- The deck and nose of a patrol robot's weather shell.
- Datum: robot's middle, at ground level; x forward, z up.
- Two bearers carry it at z 578, with M5 threads at (177, 0), (177, ±200) and (-415, ±200).
- Side panels meet it along y ±335 from x -458 to 222, then down to (512, ±347, 459) and (460, ±332, 414). The tail meets it at x -458.
- An eight-sided column, 180 mm across, rises at x -130; the shell lifts off over it.
- A lidar stands at x 368: one central screw, two 4 mm pins at y ±44.
- In the nose, at z 494: ultrasonic sensors at y ±170, a camera at y 0.
- Five electronics boxes hang under the deck, on M4 screws from above. Cover panels stand over its rear on six M4 standoffs, at (-375, ±80), (-375, ±238) and (-155, ±238).
- The lidar's hood takes two 2.9 mm screws at (302, ±22). The lidar's lead passes the deck at (221, 0), an antenna's at (15, 0).
- A hand must reach a plug under the deck at x -335.
- The bumper starts at x 592.
- Load: about 5 kg of instruments and cover panels, and a 200 N push.
- Rain and sun. 60 a year.

At 60 a year, a folded sheet beats a mould: it needs no tool and changes with the cutting file. I use 2 mm 5052, which folds, and welds to the side panels.

Deck and nose are one blank with five bends. Three step the nose down and back under; two turn a cheek down at each side. The cheek's brow corner is placed in the plane of its other three corners, so the cheek stays flat and needs no forming. Within the piece, only the seams beside the nose are left to weld.

The column's opening is 183 mm across, 1.5 mm clear a side. Behind it, a 100 × 380 mm opening gives the hand its way to the plug. Bearer screws get 6.5 mm holes, which take up the welded shell's errors. Long cut edges are broken by 0.3 mm for paint and hands, but seam roots stay square.

The part in CadQuery (millimetres):

```python
"""Shell top."""

import math
import cadquery as cq
from cadquery import Vector

BOTH = (1, -1)
CLEAR = {3: 3.4, 4: 4.5, 5: 5.5, 6: 6.6, 8: 9, 10: 11}  # ISO 273 medium
STANDOFF_HOLE = {3: 4.2, 4: 7.1}  # self-clinching standoffs
SEAM, TACK_L = 0.2, 20  # setback of each edge at a welded seam within the piece, and a quarter of that against another piece; length of a tack
EDGE_BREAK, RELIEF_L = 0.3, 8  # cut edges that a hand meets are broken; the short ones of a bend's relief stay square


def corners(x, y):
    return [(x, y), (-x, y), (-x, -y), (x, -y)]


def octagon(size, cut):
    a, b = size / 2, size / 2 - cut
    return [(a, b), (b, a), (-b, a), (-a, b), (-a, -b), (-b, -a), (b, -a), (a, -b)]


COLUMN_X = -130
BEARER_X = (177, -415)
BEARER_SCREWS = [(0, 0), (0, 200), (0, -200)]
SHELL_T, DECK_Z = 2, 580
WAIST_Y, WAIST_Z, HEM_Y, HEM_Z = 365, 510, 345, 452
NOTCH_X, NOTCH_KNEE, NOTCH_TOP_X = 96, 480, 72


def skirt(x, z):
    """A point of the lower flank, which leans in from the waist."""
    return (x, WAIST_Y - (WAIST_Z - z) * (WAIST_Y - HEM_Y) / (WAIST_Z - HEM_Z), z)


DECK_REAR, DECK_SHOULDER, DECK_NOSE = (-458, 335, DECK_Z), (222, 335, DECK_Z), (448, 180, DECK_Z)
WAIST_REAR, WAIST_FRONT = skirt(-183, WAIST_Z), skirt(197, WAIST_Z)
HIP, FIN, FIN_END = skirt(-450, 488), skirt(-516, HEM_Z), skirt(-506, 415)
TAIL = (FIN[0], 300, HEM_Z)
BEAK, CHIN = skirt(512, 459), skirt(460, 414)
ARCH_X = (-494, 436)
BROW_X, BROW_Z = 496, 528
CHEEK = (Vector(DECK_NOSE) - Vector(DECK_SHOULDER)).cross(Vector(BEAK) - Vector(DECK_SHOULDER))
BROW = (BROW_X, DECK_SHOULDER[1] - (CHEEK.x * (BROW_X - DECK_SHOULDER[0]) + CHEEK.z * (BROW_Z - DECK_Z)) / CHEEK.y, BROW_Z)
SHELL_INSIDE = (0, 0, 470)
PANEL_TOP = 607
PANEL_EDGE = DECK_Z + 1.2
PANEL_BASE, PANEL_FLAT = [(-456, 332), (-112, 332), (66, 0)], [(-424, 268), (-130, 268)]
PANEL_FLAT_NOSE = 36
PANEL_SCREWS = [(x, s * y) for s in BOTH for x, y in ((-375, 238), (-155, 238), (-375, 80))]
HATCH = (-305, 100, 380)  # middle, length and width of the opening under the lid
LIDAR_X = 368
LIDAR_LEAD_X = 221
HOOD_SCREWS, LIDAR_PINS = [(-66, 22), (-66, -22)], [(0, 44), (0, -44)]
SONAR_SCREW_X = 26
CAMERA_SCREW_X = 19
SENSOR_LEAD_HOLE = 9
LEAD_HOLE = 14
TAPPING_HOLE = 3.4
CAMERA_LEAD_HOLE = 18  # passes an RJ45 plug and the converter in the lead
COLUMN = 180
COLUMN_CUT = 18
SHELL_UNITS = {"Ethernet switch": ((160, 70, 28), 0, 9, [(-160, 140, 0)]),
               "Junction box": ((170, 50, 30), 0, 12, [(-160, 205, 0)]),
               "Sonar controller": ((160, 56, 24), 0, 10, [(-160, -135, 180)]),
               "Router": ((110, 72, 28), 0, 4, [(-300, -235, 0)]),
               "Satellite receiver": ((90, 66, 26), 0, 3, [(-300, 235, 180)])}


def unit_screws(name):
    (length, width, _), *_ = SHELL_UNITS[name]
    holes = corners(length / 2 - 9, width / 2 - 9)
    return holes if length > 140 else holes[::2]


def unit_screw_places(names):
    """On the deck, from which the units hang upside down; a half turn leaves their screws in place."""
    return [(x + dx, y - dy) for name in names for x, y, _ in SHELL_UNITS[name][3] for dx, dy in unit_screws(name)]


SONAR_Y, SENSOR_Z = 170, 494
PANEL_RISE = PANEL_TOP - PANEL_EDGE
PANEL_FLAT_X = PANEL_FLAT[1][0] + (PANEL_FLAT[1][1] - PANEL_FLAT_NOSE) * (PANEL_BASE[2][0] - PANEL_BASE[1][0]) / PANEL_BASE[1][1]
PANEL_RUN = PANEL_BASE[2][0] - PANEL_FLAT_X
PUCK_X = PANEL_FLAT_X + 22 * PANEL_RUN / math.hypot(PANEL_RISE, PANEL_RUN)
DECK_SCREWS = [(BEARER_X[0] + x, y) for x, y in BEARER_SCREWS] + [(BEARER_X[1] + x, y) for x, y in BEARER_SCREWS[1:]]


def edges_of(points):
    return list(zip(points, [*points[1:], points[0]]))


def normal_of(points):
    return sum((a.cross(b) for a, b in edges_of(points)), Vector(0, 0, 0)).normalized()


def in_line(first, second):
    """Whether two edges lie on one line and overlap."""
    (a, b), way = first, (first[1] - first[0]).normalized()
    start, end = sorted((p - a).dot(way) for p in second)
    return all((p - a).cross(way).Length < 0.001 for p in second) and min(end, (b - a).Length) - max(start, 0) > 1


def folded(facets, t, inside, beside=(), radius=None):
    """Sheet metal: a base facet and flanges, each bent about its first edge. The corners lie on the face that looks away from inside.
    Edges that meet another facet, or one of those beside the piece, are set back for a weld."""
    radius = radius or t

    def outward(points):
        points = [Vector(p) for p in points]
        return points if normal_of(points).dot(points[0] - Vector(inside)) > 0 else points[::-1]

    faces, bends = [outward(facets[0])], []
    for points in ([Vector(p) for p in facet] for facet in facets[1:]):
        parent, k, (a, b) = next((i, k, edge) for i, face in enumerate(faces) for k, edge in enumerate(edges_of(face)) if in_line(edge, points[:2]))
        bends.append((parent, k, len(faces)))
        faces.append(points if (points[1] - points[0]).dot(b - a) < 0 else [points[1], points[0], *points[:1:-1]])
    everything = faces + [outward(facet) for facet in beside]

    def fold(i, k, j):
        """The angle in radians from facet i to facet j at edge k, and whether the corner is an outside one."""
        (a, b), n, m = edges_of(faces[i])[k], normal_of(faces[i]), normal_of(everything[j])
        return n.getAngle(m), n.cross(m).dot(b - a) > 0

    def setback(i, k):
        for j in [c for p, e, c in bends if (p, e) == (i, k)] + [p for p, _, c in bends if (c, 0) == (i, k)]:
            angle, convex = fold(i, k, j)
            return (radius + t * convex) * math.tan(angle / 2)
        for j, other in enumerate(everything):
            if j != i and any(in_line(edges_of(faces[i])[k], edge) for edge in edges_of(other)):
                angle, convex = fold(i, k, j)
                return t * convex * math.tan(angle / 2) + SEAM / (1 if j < len(faces) else 4)
        return 0

    flats = []
    for i, face in enumerate(faces):
        inward = [(normal_of(face).cross(b - a).normalized(), setback(i, k)) for k, (a, b) in enumerate(edges_of(face))]
        flats.append([p + (m * (s - m.dot(n) * u) + n * (u - m.dot(n) * s)) * (1 / (1 - m.dot(n) ** 2))
                      for p, (m, s), (n, u) in zip(face, inward[-1:] + inward, inward)])

    solids = [cq.Solid.extrudeLinear(cq.Wire.makePolygon(flat, close=True), [], normal_of(flat) * -t) for flat in flats]
    for i, k, j in bends:
        (a, b), n, (angle, convex) = edges_of(flats[i])[k], normal_of(faces[i]), fold(i, k, j)
        way = (b - a).normalized()
        start, end = sorted((p - a).dot(way) for p in flats[j][:2])
        p, q = a + way * max(start, 0), a + way * min(end, (b - a).Length)
        profile = cq.Wire.makePolygon([p, q, q - n * t, p - n * t], close=True)
        centre = p - n * (radius + t) if convex else p + n * radius
        solids.append(cq.Solid.revolve(profile, [], math.degrees(angle), centre, centre + way * (1 if convex else -1)))

    sheet = cq.Workplane(obj=solids[0])
    for solid in solids[1:]:
        sheet = sheet.union(solid)
    return sheet


def sheet_side(part, first):
    """The area of the side of a folded sheet that the face first lies on, and its cut edges."""
    owners, side, rim = {}, [first], []
    for face in part.faces().vals():
        for edge in face.Edges():
            owners.setdefault(edge.hashCode(), []).append(face)
    for face in side:
        for edge in face.Edges():
            other = next(owner for owner in owners[edge.hashCode()] if not owner.isSame(face))
            middle = edge.positionAt(0.5)
            if other.normalAt(middle).dot(face.normalAt(middle)) < 0.999:
                rim.append(edge)
            elif not any(other.isSame(known) for known in side):
                side.append(other)
    return sum(face.Area() for face in side), rim


def break_edges(part, size, square):
    """Breaks the outline and the openings of a sheet piece on both sides. Round holes stay square, for clinch nuts and screw heads."""
    largest = sorted(part.faces().vals(), key=lambda face: face.Area())[-2:]
    sides = sorted((sheet_side(part, face) for face in largest), key=lambda side: side[0])
    edges = [edge for (_, rim), inner in zip(sides, (True, False)) for edge in rim
             if edge.Length() > RELIEF_L and not edge.IsClosed() and not square(edge, inner)]
    return part.newObject(edges).chamfer(size)


def other_side(*points):
    return [(x, -y, z) for x, y, z in points]


def across(near, far):
    """The facet between two edges that run across the robot."""
    return [near, *other_side(near, far), far]


TOP_FACETS = [[DECK_REAR, DECK_SHOULDER, DECK_NOSE, *other_side(DECK_NOSE, DECK_SHOULDER, DECK_REAR)], across(DECK_NOSE, BROW), across(BROW, BEAK), across(BEAK, CHIN),
              [DECK_SHOULDER, DECK_NOSE, BROW, BEAK], other_side(DECK_SHOULDER, DECK_NOSE, BROW, BEAK)]
TAIL_FACETS = [across(DECK_REAR, TAIL), across(FIN, FIN_END), [DECK_REAR, TAIL, HIP], other_side(DECK_REAR, TAIL, HIP)]
FLANK_FACETS = [[DECK_REAR, DECK_SHOULDER, WAIST_FRONT, WAIST_REAR], [DECK_SHOULDER, WAIST_FRONT, BEAK], [DECK_REAR, WAIST_REAR, HIP],
                [WAIST_FRONT, BEAK, CHIN, skirt(ARCH_X[1] + 4, CHIN[2] + 14), skirt(ARCH_X[1], HEM_Z), skirt(NOTCH_X, HEM_Z), skirt(NOTCH_X - 6, NOTCH_KNEE), skirt(NOTCH_TOP_X, WAIST_Z)],
                [WAIST_REAR, HIP, FIN, FIN_END, skirt(ARCH_X[0] + 4, FIN_END[2]), skirt(ARCH_X[0], HEM_Z), skirt(-NOTCH_X, HEM_Z), skirt(6 - NOTCH_X, NOTCH_KNEE), skirt(-NOTCH_TOP_X, WAIST_Z)],
                [HIP, FIN, TAIL]]
BOTH_FLANKS = FLANK_FACETS + [other_side(*facet) for facet in FLANK_FACETS]


def shell_seams():
    sides = [side for facet in TOP_FACETS + TAIL_FACETS + BOTH_FLANKS for side in edges_of([Vector(p) for p in facet])]
    return [cq.Edge.makeLine(*min(a, b, key=lambda side: (side[1] - side[0]).Length)) for k, a in enumerate(sides) for b in sides[:k] if in_line(a, b)]


SEAMS = shell_seams()


def weld_root(edge, inner):
    """The inner edges of the shell's seams stay square, and meet; so do both edges of a seam that one tack closes."""
    middle = cq.Vertex.makeVertex(*edge.positionAt(0.5).toTuple())
    return (inner or edge.Length() < TACK_L) and any(seam.distance(middle) < 3 * SHELL_T for seam in SEAMS)


def holes(plane, points, d, depth):
    return cq.Workplane(plane).pushPoints(points).circle(d / 2).extrude(-depth)


deck = cq.Plane(origin=(0, 0, DECK_Z), xDir=(1, 0, 0), normal=(0, 0, 1))

# the facet under the brow, with x across the robot
front = cq.Plane(
    origin=(BROW[0] + (BEAK[0] - BROW[0]) * (BROW[2] - SENSOR_Z) / (BROW[2] - BEAK[2]), 0, SENSOR_Z),
    xDir=(0, 1, 0),
    normal=(BROW[2] - BEAK[2], 0, BEAK[0] - BROW[0]),
)

column_opening = (
    cq.Workplane(deck)
    .polyline([(COLUMN_X + x, y) for x, y in octagon(COLUMN + 3, COLUMN_CUT + 0.5)])
    .close()
    .extrude(-SHELL_T)
    .edges("|Z")
    .fillet(3)
)
hatch_opening = (
    cq.Workplane(deck)
    .center(HATCH[0], 0)
    .rect(HATCH[1], HATCH[2])
    .extrude(-SHELL_T)
    .edges("|Z")
    .fillet(15)
)

part = (
    folded(TOP_FACETS, SHELL_T, SHELL_INSIDE, BOTH_FLANKS + TAIL_FACETS)
    .cut(column_opening)
    .cut(hatch_opening)
    .cut(holes(deck, DECK_SCREWS, 6.5, SHELL_T))
    .cut(holes(deck, PANEL_SCREWS, STANDOFF_HOLE[4], SHELL_T))
    .cut(holes(deck, unit_screw_places(SHELL_UNITS), CLEAR[4], SHELL_T))
    .cut(holes(deck, [(LIDAR_X, 0)], 7, SHELL_T))
    .cut(holes(deck, [(LIDAR_X + x, y) for x, y in LIDAR_PINS], 4.4, SHELL_T))
    .cut(holes(deck, [(LIDAR_LEAD_X, 0), (PUCK_X, 0)], LEAD_HOLE, SHELL_T))
    .cut(holes(deck, [(LIDAR_X + x, y) for x, y in HOOD_SCREWS], TAPPING_HOLE, SHELL_T))
)

# For the leads and the bezels' screws.
bezel_screws = [(y + s * SONAR_SCREW_X, 0) for y in (SONAR_Y, -SONAR_Y) for s in BOTH] + [(s * CAMERA_SCREW_X, 0) for s in BOTH]
part = (
    part
    .cut(holes(front, [(SONAR_Y, 0), (-SONAR_Y, 0)], SENSOR_LEAD_HOLE, SHELL_T + 1))
    .cut(holes(front, [(0, 0)], CAMERA_LEAD_HOLE, SHELL_T + 1))
    .cut(holes(front, bezel_screws, TAPPING_HOLE, SHELL_T + 1))
)

result = break_edges(part, EDGE_BREAK, weld_root)
```
